A camera mast stands on the sheet-steel top of a tugger's control tower. The top is only 2 mm thick and needs something under it that carries the mast into the tower's side walls.

Take the mast's centre, on the underside of the top, as datum.
- Side walls: inner faces 208 to the left and right, straight from 24 behind the datum to 18 ahead of it.
- Mast feet: 30 wide fore and aft, each held by one M6 screw from above, 22 left and right of the datum.
- Camera lead: comes down at the datum through a rubber grommet 13 across, which stands 1.5 below the datum face.

Somebody will grab the mast: 150 N in any direction, 430 above. The tower top and walls are welded steel. 200 a year.

A hand on the mast makes 150 x 0.43 = 64.5 N m, and I want that in the walls and not in 2 mm sheet. A flat bar from wall to wall does it: 32 x 8 x 416, laser-cut from S235 and welded to top and walls.

Pushed fore and aft, the mast twists the bar, half the moment to each side. 32 N m over about 577 mm³ is 56 MPa of shear. Pushed sideways, it bends the bar. At the tapped holes, where 26 of the 32 mm remain, that is 29 N m over 277 mm³, or 104 MPa. Both are counted without help from the sheet.

The 8 mm thickness also gives the two M6 screws more than a diameter of thread, so there are no nuts to hold inside the tower. A 14 mm hole in the middle leaves room for the grommet.

CAD program (OpenSCAD, mm):

```openscad
// Mast beam.

$fn = 96;

SKIN = 2;
HALF = 210;
FOOT_SCREW_Y = 22;
MAST_BEAM = [32, 8];  // under the tower top, from wall to wall
FOOT_HOLES = [for (s = [1, -1]) [0, s * FOOT_SCREW_Y, 0]];
eps = 0.01;

module block(x0, x1, y0, y1, z0, z1) {
    translate([x0, y0, z0])
        cube([x1 - x0, y1 - y0, z1 - z0]);
}

module holes(places, diameter, depth) {
    for (p = places)
        translate(p + [0, 0, -depth - eps])
            cylinder(d = diameter, h = depth + 2 * eps);
}

difference() {
    block(-MAST_BEAM[0] / 2, MAST_BEAM[0] / 2, SKIN - HALF, HALF - SKIN, -MAST_BEAM[1], 0);
    holes(FOOT_HOLES, 6, MAST_BEAM[1]);
    holes([[0, 0, 0]], 14, MAST_BEAM[1]);  // room for the grommet
}
```
